- A quadcopter of up to 700 g lands on four of these, on grass or concrete.
- Each sits under a flat arm, centred 24 mm inboard of the motor axis. The arm is at least 15 mm wide there.
- The lowest part of the frame, a metal camera cage at the nose, hangs 5.9 mm below the arm's underside and must stay off flat ground.
- The complete frame, with its upper camera mount raised, stands 54 mm above the arm's underside and has to fit a case 75 mm high.
- Feet wear out and get torn off; the pilot replaces them without tools.
- 2,000 a year, with no money for moulds.

Foam is light, softens the landing and can carry its own adhesive, so a worn foot peels off and a new one sticks on. A steel-rule die cuts it from sheet, which is cheap enough for 2,000 a year and needs no mould.

The height follows from the nose. The cage hangs 5.9 mm below the arm, so a 10 mm foot holds it 4.1 mm off flat ground, some of which the foam may use up as it compresses. The frame then stands 64 mm high, inside the 75 mm case.

In plan the foot is 20 mm long and 11.4 mm wide, so it stays within the 15 mm arm and no edge overhangs to catch and peel. It narrows to 7.4 mm in the middle. All corners are rounded.

The model, in CadQuery:

```python
"""Foot."""

import math
import cadquery as cq


def polar(radius, angle, about=(0, 0)):
    return about[0] + radius * math.cos(math.radians(angle)), about[1] + radius * math.sin(math.radians(angle))


def both_sides(half):
    """A whole outline from its left half. A round on the centre line stands once."""
    return half + [(x, -y, r) for x, y, r in reversed(half) if y]


FOOT_T = 10
FOOT_OUTLINE = both_sides([(8.5, 4.2, 1.5), (5.5, 4.2, 1.5), (3, 4.7, -1), (-3, 4.7, -1), (-5.5, 4.2, 1.5), (-8.5, 4.2, 1.5)])


def profile(rounds):
    """The closed wire of an outline: its rounds, joined by their common tangents."""
    runs = []
    for (xa, ya, ra), (xb, yb, rb) in zip(rounds, rounds[1:] + rounds[:1]):
        lean = math.asin(round((ra - rb) / math.hypot(xb - xa, yb - ya), 9))
        outward = math.degrees(math.atan2(yb - ya, xb - xa) + lean) - 90
        runs.append((polar(ra, outward, (xa, ya)), polar(rb, outward, (xb, yb)), outward))
    wire = cq.Workplane("XY").moveTo(*runs[-1][1])
    for (x, y, radius), (_, _, before), (leave, end, after) in zip(rounds, runs[-1:] + runs, runs):
        if radius:
            turn = (after - before) % math.copysign(360, radius)
            wire = wire.threePointArc(polar(radius, before + turn / 2, (x, y)), leave)
        if math.dist(leave, end) > 1e-6:
            wire = wire.lineTo(*end)
    return wire.close()


result = profile(FOOT_OUTLINE).extrude(FOOT_T)
```
